- Drives the tilt of a robot's cameras from a worm gear motor.
- Datum: the motor's mounting face.
- Shaft: 8 mm, 30 long, with a flat 1 deep from 10 to its end.
- A frame plate fills the first 8 mm.
- Mating wheel: 63 teeth, module 1.5, 20 degrees, its teeth at 12.5 to 22.5, centre distance 63. The wheel isn't hardened.
- Room: a tube wall stands 49 from the face.
- Load: 6 N m at peak, both ways, with many short moves. The cameras should have no more than about 0.15 degrees of play from this mesh.
- Greased, inside a closed column.
- 60 a year.

The centre distance settles the teeth: 2 × 63 / 1.5 = 84 in all, less 63, leaves 21. They are 10 wide, like the wheel's. At 6 N m the teeth carry 6 / 0.01575 = 381 N, and about 77 MPa at their roots, which C45 takes easily.

Wear matters more. Each pinion tooth meets the wheel three times as often as a wheel tooth meets the pinion, so after hobbing I induction-harden it. The teeth are thinned by 0.05. With as much off the wheel, the play is 0.1 mm on a radius of 47, or 0.12 degrees of tilt.

The bore has a flat like the shaft's, so the torque doesn't depend on friction. An M4 set screw bears on that flat and stops the pinion creeping along. It sits in a hub 20 across and 8 long, on the side away from the motor, where a key reaches it.

The model, in FreeCAD:

```python
"""Tilt pinion. z = 0 is the end of its teeth toward the motor, 12.5 from the motor's mounting face; z runs away from the motor."""

import math
import FreeCAD as App
import Part
from FreeCAD import Vector

LEAD = 0.5  # lead-in chamfer
BACKLASH = 0.05  # off each gear's teeth
TILT_MODULE = 1.5
TILT_TEETH = (21, 63)
GEAR_W = 10


def gear_outline(module, teeth, backlash):
    """Involute teeth, 20 degrees, with a tooth on +x."""
    pitch, alpha = module * teeth / 2, math.radians(20)
    base, root, tip = pitch * math.cos(alpha), pitch - 1.25 * module, pitch + module - 0.01
    involute = lambda r: math.tan(math.acos(base / r)) - math.acos(base / r)
    half = lambda r: (math.pi * module / 2 - backlash) / (2 * pitch) + involute(pitch) - involute(r)
    low = max(base, root + 0.3 * module)
    flank = [(root, half(low) + 0.22 * module / root), *[(r, half(r)) for r in (low, (low + tip) / 2, tip)]]
    at = lambda r, a: Vector(r * math.cos(a), r * math.sin(a), 0)
    edges = []
    for k in range(teeth):
        a = 2 * math.pi * k / teeth
        up, down = [at(r, a - h) for r, h in flank], [at(r, a + h) for r, h in flank[::-1]]
        following = at(root, a + 2 * math.pi / teeth - flank[0][1])
        edges += [
            Part.LineSegment(up[0], up[1]).toShape(),
            Part.Arc(*up[1:]).toShape(),
            Part.LineSegment(up[3], down[0]).toShape(),
            Part.Arc(*down[:3]).toShape(),
            Part.LineSegment(down[2], down[3]).toShape(),
            Part.LineSegment(down[3], following).toShape(),
        ]
    return Part.Face(Part.Wire(edges))


def d_bore(d):
    """The section of a motor's shaft, with its flat toward +x."""
    r, flat = d / 2 + 0.01, 3 * d / 8 + 0.01
    ends = [Vector(flat, s * math.sqrt(r ** 2 - flat ** 2), 0) for s in (1, -1)]
    arc = Part.Arc(ends[0], Vector(-r, 0, 0), ends[1]).toShape()
    return Part.Face(Part.Wire([arc, Part.LineSegment(ends[1], ends[0]).toShape()]))


def rim(shape, z):
    """The full circle at height z."""
    return [e for e in shape.Edges if len(e.Vertexes) == 1 and abs(e.CenterOfMass.z - z) < 1e-4]


# module, teeth, width, bore, hub diameter and length, set screw
module, teeth, wide, hole, hub_d, hub_l, screw = TILT_MODULE, TILT_TEETH[0], GEAR_W, 8, 20, 8, 4

wheel = gear_outline(module, teeth, BACKLASH).extrude(Vector(0, 0, wide))
hub = Part.makeCylinder(hub_d / 2, hub_l, Vector(0, 0, wide))
wheel = wheel.fuse(hub).removeSplitter()
wheel = wheel.makeFillet(0.6, rim(wheel, wide))
wheel = wheel.makeChamfer(LEAD, rim(wheel, wide + hub_l))

wheel = wheel.cut(d_bore(hole).extrude(Vector(0, 0, wide + hub_l)))
wheel = wheel.cut(Part.makeCylinder(screw / 2, hub_d / 2 + 1, Vector(0, 0, wide + hub_l / 2), Vector(1, 0, 0)))

result = wheel
Part.show(result)
```
